To know how far a robot's base has turned, an encoder board must sit still under a magnet ring. Datum: the turning axis and the underside of the deck, z up.

- The ring, 106 mm outside and 100 mm inside, is flush with the lower face of a turning wheel at z -13. The wheel is 118 mm across.
- The board is 18 x 34 x 1 mm. Its chip lies 4.6 mm from the head and belongs under the middle of the ring, at x -51.5. The board's upper face belongs 1.6 mm below the magnets.
- An M2 screw holds the board 14.5 mm from its head. The plug is at the tail, away from the axis.
- The deck has 3.9 mm holes at x -84, y ±15.
- There is no load but the lead's own weight.
- One per machine, 50 a year.

What matters is the 1.6 mm between board and magnets, so one piece should set it from the deck, with only shim rings between. I sinter it in PA12: two posts and a tray.

The posts are 10 mm thick and stand under the deck's holes, well outside the turning wheel. They end 0.6 mm short of the deck. With 0.6 mm of shim rings on each, they hold the tray's top 14.6 mm below the deck, exactly where the board's face belongs. Tapping screws from above go through the rings and bite in 2.8 mm pilot holes.

The tray is 44 x 40 mm and 6 mm thick. A pocket 1 mm deep takes the board flush, with 0.15 mm to spare at each edge, so its chip cannot wander from the ring. A hole in the floor takes an M2 brass insert. The 20 mm between the posts is left free for plug and lead.

The chip's air gap is small against the scatter of sintering: the chip leaves 0.45 mm of air, while bracket and wheel, both sintered, can each be 0.3 mm out, 0.6 mm together. With posts right up to the deck, the chip would rub on the ring on some machines, and a test on the first pieces would not show which. That is why the posts are 0.6 mm short: shim rings of 4 x 8 mm, from none to 1.2 mm on each post, take up 0.6 mm either way. They set the 0.45 mm on each machine, checked with a feeler gauge.

The part in CadQuery (millimetres):

```python
"""Sensor bracket. The turning axis is x = y = 0; the deck's underside lies at z = -128 here."""

import cadquery as cq

BOARD_W, BOARD_L, BOARD_T = 18, 34, 1
CHIP_AT = 4.6
BOARD_HOLE_AT = 14.5
RING_W = 3
SENSOR_GAP = 1.6  # from board to magnets: 1.15 of chip and 0.45 of air
POST_SHIMS = 0.6  # shim rings between post and deck, picked from 0 to 1.2 to set the air gap
TURN_RING = 106
FLANGE_Z = -122
SHEAVE_END = -141
DECK_T = 6
BRACKET_SCREWS, TURN_BOARD_Z = [(-84, -15), (-84, 15)], SHEAVE_END - SENSOR_GAP
PILOT = {2.9: 2.3, 3.5: 2.8}

TURN_BOARD_X = CHIP_AT - (TURN_RING - RING_W) / 2

top, ledge = FLANGE_Z - DECK_T - POST_SHIMS, TURN_BOARD_Z - BOARD_T

posts = (
    cq.Workplane("XY", origin=(0, 0, ledge))
    .pushPoints(BRACKET_SCREWS)
    .circle(10 / 2)
    .extrude(top - ledge)
)
board_pocket = cq.Workplane("XY", origin=(TURN_BOARD_X - BOARD_L / 2, 0, ledge)).box(
    BOARD_L + 0.3, BOARD_W + 0.3, BOARD_T + 8, centered=(True, True, False)
)

bracket = (
    cq.Workplane("XY", origin=(-67, 0, ledge - 5))
    .box(44, 40, 5 + BOARD_T, centered=(True, True, False))
    .edges("|Z")
    .fillet(4)
    .union(posts)
    .cut(board_pocket)
)
bracket = (
    bracket.copyWorkplane(cq.Workplane("XY", origin=(TURN_BOARD_X - BOARD_HOLE_AT, 0, ledge)))
    .pushPoints([(0, 0)])
    .hole(3)  # for an M2 insert
)
bracket = (
    bracket.copyWorkplane(cq.Workplane("XY", origin=(0, 0, top)))
    .pushPoints(BRACKET_SCREWS)
    .hole(PILOT[3.5], 9)
)

result = bracket
```
